In the microscope's fine focus, three 10 mm balls roll round a 3 mm shaft and push this part round slowly; it turns the focus pinion and carries a coarse knob. Distances run outwards from a shoulder in the fixed sleeve.

Behind the shoulder is an 11 mm bore, 6.5 mm deep, in which the part runs. The steel pinion shaft (7.55 mm outside, 3.2 mm bore) ends at the shoulder and must be joined for good. The balls are centred at 7 mm, 6.5 mm off the axis. Two races with 14 mm bores, backs at 0 and 14 mm, must alone place them; between the races there are 8 mm free at 21 mm diameter.

The knob sits from 18.7 to 27 mm, with a 7.55 mm bore and flats 6.15 mm apart, under a 3 mm M6 x 0.75 nut. Pupils apply 1 N m. 20,000 a year.

I turn it from brass, which machines fast and runs well in the sleeve. The pinion shaft is pressed 6 mm deep into a 7.5 mm bore. Even at 0.013 mm of interference that should hold about 2.4 N m against the 1 N m. The press swells the journal round it by some 0.03 mm, so I turn that to 10.92 mm and keep play in the 11 mm bore.

A 13.6 mm hub passes through the races, and its step rests on the sleeve's shoulder. The three radial ball holes nearly meet: the webs between them start 5.8 mm from the axis, and the hub alone would leave 1 mm of them. A disc 21 mm across and 5 mm thick, between the races, gives them another 3.7 mm.

The holes are 10.03 mm wide, for little lost motion, but 10.53 mm along the axis. So boring errors of up to a quarter millimetre can't push a ball off its races. The outer end has flats 6.1 mm apart for the knob, then the M6 thread. A 3.2 mm bore clears the fine shaft.

CAD program (FreeCAD, mm):

```python
"""Ball carrier. z runs outwards along its axis; the sleeve's shoulder is at z = 12 (RACE_Y)."""

import FreeCAD as App
import Part
from FreeCAD import Vector

PLAY = 0.05
WAVE_GAP = 0.6
SLEEVE_END = 28.5
DRAG_T = 1.6
BALL_Y = 19
BALL_D = 10
FINE_D = 3
RACE_BACK = 7
HUB_Y = SLEEVE_END + DRAG_T + WAVE_GAP
HUB_L = 8.3
SHAFT_END = 44.5

JOURNAL, SHAFT_FLATS, SHAFT_BORE, CARRIER_END, CARRIER_D, RACE_BORE = 7.5 - PLAY, 6.1, FINE_D + 0.2, 6, 11, 14
CARRIER_BORE, CARRIER_SWELL = 7.5, 0.03  # the carrier's journal lies over its press fit, and is turned smaller by what it swells
RACE_Y = BALL_Y - RACE_BACK
NUT_Y = HUB_Y + HUB_L
BALL_FLOAT = 0.25  # each hole is drawn out both ways along the axis: the races place the balls, and the shoulder the carrier

hub, journal = RACE_BORE - 0.4, CARRIER_D - PLAY - CARRIER_SWELL
profile = [
    (CARRIER_BORE, CARRIER_END), (journal, CARRIER_END), (journal, RACE_Y), (hub, RACE_Y),
    (hub, BALL_Y - 2.5), (21, BALL_Y - 2.5), (21, BALL_Y + 2.5), (hub, BALL_Y + 2.5),
    (hub, HUB_Y), (JOURNAL, HUB_Y), (JOURNAL, NUT_Y - 2), (6, NUT_Y - 2),
    (6, SHAFT_END), (SHAFT_BORE, SHAFT_END), (SHAFT_BORE, RACE_Y), (CARRIER_BORE, RACE_Y),
]
points = [Vector(d / 2, 0, z) for d, z in profile]
part = Part.Face(Part.makePolygon(points + points[:1])).revolve(Vector(0, 0, 0), Vector(0, 0, 1), 360)
end_edges = [
    e for e in part.Edges
    if any(all(abs(v.Z - z) < 1e-5 for v in e.Vertexes) for z in (CARRIER_END, SHAFT_END))
]
part = part.makeChamfer(0.3, end_edges)

# flats on the shaft
flats = Part.makeBox(20, 20, SHAFT_END - HUB_Y, Vector(-10, -10, HUB_Y)).cut(
    Part.makeBox(SHAFT_FLATS, 15, SHAFT_END - HUB_Y, Vector(-SHAFT_FLATS / 2, -7.5, HUB_Y))
)
part = part.cut(flats)

# ball holes
r = (BALL_D + 0.03) / 2
y = BALL_D + FINE_D / 2
top, bottom = BALL_Y + BALL_FLOAT, BALL_Y - BALL_FLOAT
slot = Part.Wire([
    Part.Arc(Vector(r, y, top), Vector(0, y, top + r), Vector(-r, y, top)).toShape(),
    Part.LineSegment(Vector(-r, y, top), Vector(-r, y, bottom)).toShape(),
    Part.Arc(Vector(-r, y, bottom), Vector(0, y, bottom - r), Vector(r, y, bottom)).toShape(),
    Part.LineSegment(Vector(r, y, bottom), Vector(r, y, top)).toShape(),
])
ball_hole = Part.Face(slot).extrude(Vector(0, -(BALL_D + 1.4), 0))
for k in range(3):
    part = part.cut(ball_hole.rotated(Vector(0, 0, 0), Vector(0, 0, 1), 120 * k))

result = part.removeSplitter()
Part.show(result)
```
